In the head of an eight-channel pipette, one pushbar moves eight pistons. Their heads drop into its slots from the front. This part keeps them in, and holds them down on the slot floors.

Datum: middle of the bar's lower front edge; x across, y up.
- Piston heads: 4.6 mm across, at x = ±4.5, ±13.5, ±22.5 and ±31.5, with axes 2.4 mm behind the bar's face. Undersides at y 2.1, tops at y 3.6, chamber roof at y 4.4.
- The bar is solid, 5.9 mm deep, in posts 3.8 mm wide at x = ±9 and ±27.
- On the down stroke, seal drag lifts each head with up to 0.45 N. None may rise more than 0.025 mm, one motor step.
- Room: 2 mm in front of the bar's face, 70 mm across, and 0.3 mm below its lower edge.

The head is autoclaved at 121 °C. We need 10,000 a year, one per pipette.

One stamping in 0.2 mm stainless spring steel holds all eight heads and stands the steam. Its spine, 67 x 3.1 mm, passes 0.1 mm in front of the heads, so none can slip out.

Each piston has its own finger, 2.4 mm wide, so heads of slightly different height are all pressed. The finger bends through 100°, so its tip leans onto the head and touches first. The inside radius is 0.8 mm, four thicknesses, which spares the hard strip from cracking.

Bend and straight make 4.6 mm of finger: 193,000 x 2.4 x 0.2³ / (4 x 4.6³) = 9.5 N/mm. So 0.45 N bends it 0.047 mm. Fitting takes up 0.03 mm of that, and the head rises less than 0.02 mm; to be tested.

Four 1.7 mm screws go into the posts, which puts one 4.5 mm from every finger. Their 1.9 mm holes let the clip be pressed down onto the heads before tightening.

The part in CadQuery (millimetres):

```python
"""Piston clip. Closes the pushbar's slots; a finger presses on each piston head. Its origin is where the bend begins."""

import math

import cadquery as cq

PLAY = 0.1
CHANNELS, PITCH = 8, 9  # pitch 9 of a 96-well plate
CHANNEL_X = [PITCH * (i - (CHANNELS - 1) / 2) for i in range(CHANNELS)]
SCREW_D = 1.7
PUSHBAR_Y = -27.2
PUSHBAR_HEIGHT = 6
CLIP_SCREWS = [(PITCH * k, -31.4) for k in (-3, -1, 1, 3)]
CLIP_T = 0.2
CLIP_BEND = 0.8
CLIP_ANGLE = 100
CLIP_BEND_Y = -29.9
FINGER_LENGTH = 3
FINGER_WIDTH = 2.4
CLIP_SPINE = (CHANNEL_X[-1] + 2, PUSHBAR_Y - PUSHBAR_HEIGHT - CLIP_BEND_Y, -0.2)  # half length, and edges from the bend


def on_bend(radius, turn):
    """The point (y, z) on the bend at a radius, after a turn in degrees."""
    angle = math.radians(90 - turn)
    return radius * math.cos(angle), -CLIP_BEND + radius * math.sin(angle)


half, foot, root = CLIP_SPINE
spine = (
    cq.Workplane("XY")
    .center(0, (foot + root) / 2)
    .rect(2 * half, root - foot)
    .extrude(CLIP_T)
)
screw_holes = (
    cq.Workplane("XY")
    .pushPoints([(x, y - CLIP_BEND_Y) for x, y in CLIP_SCREWS])
    .circle(SCREW_D / 2 + PLAY)
    .extrude(CLIP_T)
)

end = math.radians(90 - CLIP_ANGLE)
dy, dz = FINGER_LENGTH * math.sin(end), -FINGER_LENGTH * math.cos(end)
inner_y, inner_z = on_bend(CLIP_BEND, CLIP_ANGLE)
finger = (
    cq.Workplane("YZ")
    .moveTo(root, CLIP_T)
    .lineTo(0, CLIP_T)
    .threePointArc(on_bend(CLIP_BEND + CLIP_T, CLIP_ANGLE / 2), on_bend(CLIP_BEND + CLIP_T, CLIP_ANGLE))
    .line(dy, dz)
    .lineTo(inner_y + dy, inner_z + dz)
    .lineTo(inner_y, inner_z)
    .threePointArc(on_bend(CLIP_BEND, CLIP_ANGLE / 2), (0, 0))
    .lineTo(root, 0)
    .close()
    .extrude(FINGER_WIDTH / 2, both=True)
)

result = spine.cut(screw_holes)
for x in CHANNEL_X:
    result = result.union(finger.translate((x, 0, 0)))
```
